- Shows how far a tool grinder's cross slide has been fed, in steps of 0.025 mm or finer. It must turn with the handwheel, yet slip by hand for zeroing.
- The feed screw moves the slide 2 mm a turn.
- Datum: the front face of the plate that carries the screw, on the screw's axis.
- Sleeve, keyed to the screw: 25.96 mm in diameter, from 4 to 30 mm in front of the datum. Its first 3 mm are a flange of 32 mm.
- The handwheel's hub closes the space at 30 mm. A wave washer, 26.4 x 31.6 mm, bears on the hub and gives 50 N when 1.5 mm high.
- The pointer lies on the plate's top, 29 mm above the axis, and ends just behind the datum.
- Read under a lamp, with oily fingers and abrasive dust about.
- Quantity: 300 a year.

With 2 mm a turn, 100 lines give 0.02 mm each. On a diameter of 63 mm they stand π × 63 / 100 = 1.98 mm apart, easy to tell apart. The rim also rises 2.5 mm above the pointer's seat, so the lines can be seen beside it. Every fifth line is 8 mm long, the others 4.8, and all start at the edge next to the pointer.

Every tenth line has its figure, from 0 to 1.8 mm in steps of 0.2. Without figures the 20 long lines look alike, and once the dial has turned, nobody can tell which of them was set to zero. Turned clockwise, the handwheel feeds the slide in, so the figures rise counterclockwise. They stand upright for whoever turns it. They are 3 mm high and lie in the plain band, 6.2 mm wide, between the long lines and the groove behind the knurl.

The 26 mm bore runs on the sleeve with 0.04 mm of play. The washer sits in a recess and presses the dial on the sleeve's flange. Slipping it takes about 2 × 50 × 0.15 × 14.5 / 31.5 = 7 N at the rim: light for fingers, but enough to carry the dial along.

It is 29 mm long, which leaves 0.5 mm to plate and hub. The front 13 mm are knurled for grip.

Free-cutting steel turns and engraves cleanly. Satin chrome stops rust and glare.

The model, in FreeCAD:

```python
"""Cross dial. z = 0 is the sleeve's foot, 4 mm in front of the datum; z points toward the handwheel."""

import FreeCAD as App
import Part
from FreeCAD import Vector
from math import cos, pi

Z = Vector(0, 0, 1)
ORIGIN = Vector(0, 0, 0)
FINE_BREAK = 0.3
THRUST_PROUD = 4
SLEEVE_D, SLEEVE_FLANGE = 26, (32, 3)
CROSS_SLEEVE_L = 26
CROSS_DIAL_D = 63
DIAL_GAP = 0.5
DIAL_TICKS = 100
CROSS_KNURL = 13
DIAL_TICK = 8
TICK_W = 0.3
FEED_PITCH = 2
FIGURE_H, FIGURE_DEPTH = 3, 0.3
FIGURE_GAP, FIGURE_SPACE = 1.5, 0.5  # from the long lines, and between characters
DIAL_SPRING = (26.4, 31.6, 1.5)


def outline(points):
    """A face through the corners."""
    return Part.Face(Part.makePolygon(points + points[:1]))


def turned(points):
    """A profile of (radius, height), revolved about z."""
    return outline([Vector(u, 0, v) for u, v in points]).revolve(ORIGIN, Z, 360)


GRAVED = [(-TICK_W * cos(pi / 6), 0), (TICK_W * cos(pi / 6), -TICK_W), (TICK_W * cos(pi / 6), TICK_W)]  # a graver's vee


def tick_length(k, long):
    return 0.6 * long if k % 5 else long


def ticks(d, count, start, long):
    """Engraved lines round z, rising from start; each fifth is longer."""
    vee = outline([Vector(d / 2 + x, y, start) for x, y in GRAVED])
    return [vee.extrude(Z * tick_length(k, long)).rotated(ORIGIN, Z, 360 * k / count) for k in range(count)]


# Each character's width, and what is left standing in it: from left to right of its middle, and from low to high above its foot
CHARACTERS = {
    ".": (0.4, [(-1, 1, 0.4, 4)]),
    "0": (1.6, [(-0.4, 0.4, 0.4, 2.6)]),
    "1": (1.2, [(-1, -0.2, 0.4, 2.6), (0.2, 1, 0.4, 4)]),
    "2": (1.6, [(-1, 0.4, 1.7, 2.6), (-0.4, 1, 0.4, 1.3)]),
    "4": (1.6, [(-0.4, 0.4, 1.7, 4), (-1, 0.4, -1, 1.3)]),
    "6": (1.6, [(-0.4, 1, 1.7, 2.6), (-0.4, 0.4, 0.4, 1.3)]),
    "8": (1.6, [(-0.4, 0.4, 1.7, 2.6), (-0.4, 0.4, 0.4, 1.3)]),
}


def engraved(character, d, low_edge):
    """One character; its foot is toward the handwheel, so its right is toward -y."""
    width, islands = CHARACTERS[character]
    field = Part.makeBox(2 * FIGURE_DEPTH, width, FIGURE_H, Vector(d / 2 - FIGURE_DEPTH, -width / 2, low_edge - FIGURE_H))
    for left, right, low, high in islands:
        field = field.cut(Part.makeBox(2, right - left, high - low, Vector(d / 2 - 1, -right, low_edge - high)))
    return field


def figures(d, count, low_edge):
    """The distance fed, in mm, at each tenth line; it rises counterclockwise, seen from the handwheel."""
    marks = []
    for k in range(0, count, 10):
        text = f"{FEED_PITCH * k / count:g}"
        widths = [CHARACTERS[character][0] for character in text]
        at = -(sum(widths) + FIGURE_SPACE * (len(text) - 1)) / 2
        for character, width in zip(text, widths):
            turn = 360 * (k / count - (at + width / 2) / (pi * d))
            marks.append(engraved(character, d, low_edge).rotated(ORIGIN, Z, turn))
            at += width + FIGURE_SPACE
    return marks


d = CROSS_DIAL_D
sleeve = CROSS_SLEEVE_L
knurl = CROSS_KNURL

foot, top, r = DIAL_GAP - THRUST_PROUD, sleeve - DIAL_GAP, d / 2
recess, spring = SLEEVE_FLANGE[0] / 2 + 0.5, sleeve - DIAL_SPRING[2]
ring = turned([
    (recess, foot), (r - FINE_BREAK, foot), (r, foot + FINE_BREAK),
    (r, top - knurl - 1.5 - FINE_BREAK), (r - FINE_BREAK, top - knurl - 1.5), (r - 0.6, top - knurl - 1.5),
    (r - 0.6, top - knurl), (r - FINE_BREAK, top - knurl), (r, top - knurl + FINE_BREAK),
    (r, top - 1), (r - 1, top),
    (recess, top), (recess, spring), (SLEEVE_D / 2, spring), (SLEEVE_D / 2, SLEEVE_FLANGE[1]), (recess, SLEEVE_FLANGE[1]),
])
ring = ring.rotated(ORIGIN, Z, 180 / DIAL_TICKS)  # the seam lies between two ticks
ring = ring.cut(ticks(d, DIAL_TICKS, foot, DIAL_TICK) + figures(d, DIAL_TICKS, foot + DIAL_TICK + FIGURE_GAP + FIGURE_H))

result = ring
Part.show(result)
```
